This part joins the post of a press-unloading robot to an adapter on the injection press. The post is a welded steel box, 720 x 300 mm outside with 8 mm walls and outer corners of 20 mm, and stands upright on the part's middle. Measured from that middle, the adapter has M20 threads at 210, 290 and 370 mm to either side along the post's long faces, in two rows 187 mm either side of the centre line, twelve in all. When the robot overruns at the far end of its beam, the hardest-loaded bolt is pulled with about 20 kN. The robot stands indoors; 50 are needed a year.

The post is steel and carries a tipping load, so it is welded on, and the part is a plain S235 plate, laser-cut.

The plate is 820 x 440 mm, which leaves 40 and 33 mm from the outer bolts to the edges. The rows lie 37 mm outside the post's long faces. An M20 head takes 17 of that, so 20 mm stays free for the weld and a socket.

A corner bolt is 44 mm from the post. With 80 mm of plate working, 20,000 x 44/(80 x 24²/6) gives 115 MPa at 24 mm thickness. At 12 mm it would be 458 MPa, above the steel's 235.

The twelve holes are 22 mm. They are drilled after welding, so that weld distortion doesn't shift the pattern against the post. Corners are rounded to 20 mm and edges broken 0.5 mm for the hands that place it.

The model, in build123d:

```python
"""Foot plate."""

from build123d import *

FOOT_L, FOOT_W, FOOT_T = 820, 440, 24
CLEAR = {3: 3.4, 4: 4.5, 5: 5.5, 6: 6.6, 8: 9, 10: 11, 12: 13.5, 16: 17.5, 20: 22}
EDGE_BREAK = 0.5
DOWN = (Align.CENTER, Align.CENTER, Align.MAX)
WAYS = {"+X": (1, 0, 0), "-X": (-1, 0, 0), "+Y": (0, 1, 0), "-Y": (0, -1, 0), "+Z": (0, 0, 1), "-Z": (0, 0, -1)}
CUT = Mode.SUBTRACT


def spot(point, out, across=None):
    """A place whose z axis points out of a face."""
    return Location(Plane(point, x_dir=WAYS.get(across), z_dir=WAYS.get(out, out)))


def on(face, level, points, across=None):
    """Places on a face at that level; each point gives the other two coordinates, in the order x, y, z."""
    k = "XYZ".index(face[1])
    return [spot((*p[:k], level, *p[k:]), face, across or ("+Y" if k == 0 else "+X")) for p in points]


def grid(first, second):
    return [(a, b) for a in first for b in second]


def pair(half, middle=0):
    return (middle - half, middle + half)


def rect(first, second, r=0):
    return [(first[i], second[j], r) for i, j in ((0, 0), (1, 0), (1, 1), (0, 1))]


def figure(corners):
    """A flat outline; a corner's third number is its radius."""
    with BuildSketch() as sketch:
        Polygon(*[c[:2] for c in corners], align=None)
        for u, v, r in [c for c in corners if len(c) > 2 and c[2]]:
            fillet(sketch.vertices().sort_by_distance((u, v, 0))[0], r)
    return sketch.sketch


def slab(axis, span, outline, mode=Mode.ADD):
    """Extrudes an outline, drawn in the other two coordinates, over a span of the axis."""
    plane = {"X": Plane.YZ.offset(min(span)), "Y": Plane.XZ.offset(-min(span)), "Z": Plane.XY.offset(min(span))}[axis]
    extrude(plane * (figure(outline) if isinstance(outline, list) else outline), amount=abs(span[1] - span[0]), dir=WAYS["+" + axis], mode=mode)


def hole(spots, d, depth, thread=0, pitch=0, sink=0, kind="drill"):
    """Holes into a face: drilled, flat-bottomed or to a fit; tapped to the depth thread; countersunk to the diameter sink."""
    with Locations(spots):
        Cylinder((d - pitch) / 2, depth, align=DOWN, mode=CUT)
        if thread:
            Cylinder(d / 2, thread, align=DOWN, mode=CUT)
        if sink:
            Cone(d / 2, sink / 2, (sink - d) / 2, align=DOWN, mode=CUT)


def outermost(body, *ways):
    return [body.faces().sort_by(Axis((0, 0, 0), WAYS[way]))[-1] for way in ways]


def bevel(edges):
    chamfer(list(dict.fromkeys(edges)), EDGE_BREAK)


def break_edges(faces):
    """Chamfers the outlines and openings of flat faces, where a hand meets them."""
    bevel(edge for face in faces for edge in face.edges())


FOOT_BOLTS = on("+Z", FOOT_T, grid((-370, -290, -210, 210, 290, 370), pair(187)))

with BuildPart() as plate:
    slab("Z", (0, FOOT_T), rect(pair(FOOT_L / 2), pair(FOOT_W / 2), 20))
    break_edges(outermost(plate, "+Z", "-Z"))
    hole(FOOT_BOLTS, CLEAR[20], FOOT_T, sink=CLEAR[20] + 2 * EDGE_BREAK)  # M20, into the adapter on the press's platen

result = plate.part
```
